- Covers a row of LEDs at a lower corner of an indoor delivery robot, and should glow evenly, without showing single LEDs.
- The LEDs sit on a flat board 84 mm long that faces forward. Its face is 44 mm in front of the corner's axis, and its outer end 39 mm outboard of that axis.
- Lies flush in a recess 1.5 mm deep in a painted cover. The cover's corner has a radius of 69 mm; take its vertical axis as datum.
- The recess is 22 mm high. It starts on the flat front, 60 mm before the axis at its foot and 46 mm at its top, and runs round the corner, the right one as seen from the front, to 9 mm in front of the axis. Its front end's corners are rounded, by 1.5 mm at the foot and 4 mm at the top.
- A ledge at least 2.9 mm wide is left round the opening behind it.
- Luggage and shoes knock against it.
- 6,000 a year of this hand.

Opal polycarbonate scatters the light and stands knocks, and the curved shape suits a mould at 6,000 a year.

The flat LED board can't light this lens evenly. The last 38 mm of the lens, round the side, lie behind the board's face, where LEDs that face forward send no direct light, and the gap between board and lens shrinks from 23.6 mm on the front to 8.8 mm at the board's outer end. The LED board's designer is therefore asked for a flexible board in its place, 134 mm long and 12 mm high, on a bent carrier that holds the LEDs 15 mm behind the lens, from 60 mm before the axis on the front round to 9 mm in front of it on the side. It needs one LED to every 10 mm of lens, which puts them 10 mm apart on the front and 7.8 mm apart round the corner.

LEDs then face the lens all the way round. With the usual cosine spread, a long row with 10 mm between LEDs throws 2.36 times the light of a single LED onto the lens straight opposite an LED, and 2.35 times midway between two, so single LEDs don't show. Toward the ends of the row the light falls off, and about 8 mm above and below the row, at the edges of the opening, it is down to 69%, so before the lamp is made a sample must show that the whole lens glows evenly.

The lens is 1.4 mm thick, which leaves 0.1 mm of the recess for adhesive tape on the ledge. Its outer face follows the cover's own surface, so it ends flush round the whole corner.

The seam is 0.2 mm along the top and at the far end. Along the foot it is 0.6 mm, because the gate sits on the lower edge and what is left of it after trimming needs somewhere to go. There it is in the least visible seam, and the lens still drops in without filing. The slanted front end follows the recess.

CAD program (build123d, mm):

```python
"""Right lens, drawn in its place on the robot, whose front faces -y.

The origin is in the robot's middle, on the floor. The corner's axis stands at x = 139, y = -175, and the recess reaches from z = 159 to 181. The skirt is the painted cover.
"""

import functools
import math
from build123d import *

CX, CY = 140, 175
R_SKIRT = 69
DRAFT = 0.6
SLOPE = math.tan(math.radians(DRAFT))
SKIRT_Y = CY + R_SKIRT
SKIRT_Z = 30
SKIRT_TOP = 217
LAMP_Z = 170
LAMP_H = 22
LAMP_X = 79
LAMP_RAKE = 14
LAMP_END = 184
LENS_T = 1.4
LENS_PLAY, LENS_GATE_ROOM = 0.2, 0.6  # the wider seam under a lens takes what is left of its gate
CUT = Mode.SUBTRACT
KEEP = Mode.INTERSECT


def at_y(y):
    """Sketch plane with (x, z), looking from -y."""
    return Plane.XZ.offset(-y)


def at_z(z):
    return Plane.XY.offset(z)


def outline(plane, points, radius=0):
    """A polygon; a third number rounds that corner, radius rounds all the others."""
    corners = [p[:2] for p in points]
    if sum(a[0] * b[1] - a[1] * b[0] for a, b in zip(corners, corners[1:] + corners[:1])) < 0:
        corners.reverse()
    with BuildSketch(plane) as sketch:
        Polygon(*corners, align=None)
        for point in points:
            if r := point[2] if len(point) > 2 else radius:
                fillet(sketch.vertices().sort_by_distance(point[:2])[0], r)
    return sketch.sketch


def both_sides(points):
    """The right half of an outline, and its mirror image."""
    return [*points, *[(-p[0], *p[1:]) for p in reversed(points)]]


@functools.cache
def skirt_body(inset, low=SKIRT_Z):
    """A skirt end as one solid, inset from its skin; sides and top open toward the robot's middle by their draft."""
    r, face, top = R_SKIRT - inset, SKIRT_Y - inset, SKIRT_TOP - inset
    half = CX + r - 1
    with BuildPart() as body:
        extrude(outline(at_z(low), both_sides([(half + CY * SLOPE, 0), (half - r * SLOPE, -face, r)])), top + 10 - low)
        split(bisect_by=Plane((0, -SKIRT_Y, top), z_dir=(0, -SLOPE, 1)), keep=Keep.BOTTOM)
        fillet([e for e in body.faces().sort_by(Axis.Z)[-1].edges() if e.center().Y < -1], max(5 - inset, 1))
    return body.part


def lamp_outline(side, inset, y):
    low, high, start = LAMP_Z - LAMP_H / 2 + inset, LAMP_Z + LAMP_H / 2 - inset, LAMP_X + 1.8 * inset
    return outline(at_y(y), [(side * start, low, 1.5), (side * 220, low), (side * 220, high), (side * (start + LAMP_RAKE * (high - low) / LAMP_H), high, 4)])


with BuildPart() as lens:
    extrude(lamp_outline(1, LENS_PLAY, -LAMP_END - LENS_PLAY), 70)
    split(bisect_by=at_z(LAMP_Z - LAMP_H / 2 + LENS_GATE_ROOM), keep=Keep.TOP)
    add(skirt_body(0), mode=KEEP)
    add(skirt_body(LENS_T), mode=CUT)

result = lens.part
```
